A hardened steel gear pin, 2 mm across, must be held at each end in a housing of glass-filled nylon, which would creep under the pin's side load, up to 170 N at one end. Measured from the housing's face, there is 1.6 mm of depth for a seat in a boss 6 mm across, and the steel gear on the pin needs a thrust face 0.2 mm proud of the housing. The pin is pushed in by hand at assembly, everything runs in grease, and two per servo make 100,000 a year.

The nylon needs more area than the pin gives. With lead-ins, 1.6 mm of seat bears over about 1 mm, where a bare pin presses at 170/(2 x 1) = 85 MPa. A sleeve with a 1 mm wall doubles the diameter and brings that to about 43 MPa.

The outside is 4.03 mm for a 4.0 mm seat, knurled so that it stays put, and the boss keeps about 1 mm of nylon round it. The bore is 2.0 mm, reamed for a push fit on the pin.

At 1.8 mm long, the bush stops on the floor of its seat and stands 0.2 mm out. That end is the thrust face, and greased brass runs well against a hard steel gear. Both ends have the same 0.3 mm chamfers inside and out, so it cannot be fitted the wrong way round. C360 brass turns fast from bar, which suits so small a piece.

The model, in OpenSCAD:

```openscad
// Pin bush, standing on its seat's floor at z = 0; the housing's face is at z = 1.6. The knurl is not drawn: the outside is the size over it.

$fn = 96;

LEAD_IN = 0.3;
PRESS = 0.03;
CENTRE_PIN_D = 2;
BUSH_WALL = 1;
BUSH_L = 1.8;

// From the top down, with a lead-in at each end.
function bore_profile(bore, length, lead) = [
    [bore / 2 + lead, length],
    [bore / 2, length - lead],
    [bore / 2, lead],
    [bore / 2 + lead, 0]
];

function ring_profile(outside, bore, length, c) = concat(
    [
        [outside / 2 - c, 0],
        [outside / 2, c],
        [outside / 2, length - c],
        [outside / 2 - c, length]
    ],
    bore_profile(bore, length, c)
);

// A solid of revolution about z from [radius, z] corners.
module turned(profile) {
    rotate_extrude()
        polygon(profile);
}

pin_d = CENTRE_PIN_D;

turned(ring_profile(pin_d + 2 * BUSH_WALL + PRESS, pin_d, BUSH_L, LEAD_IN));
```
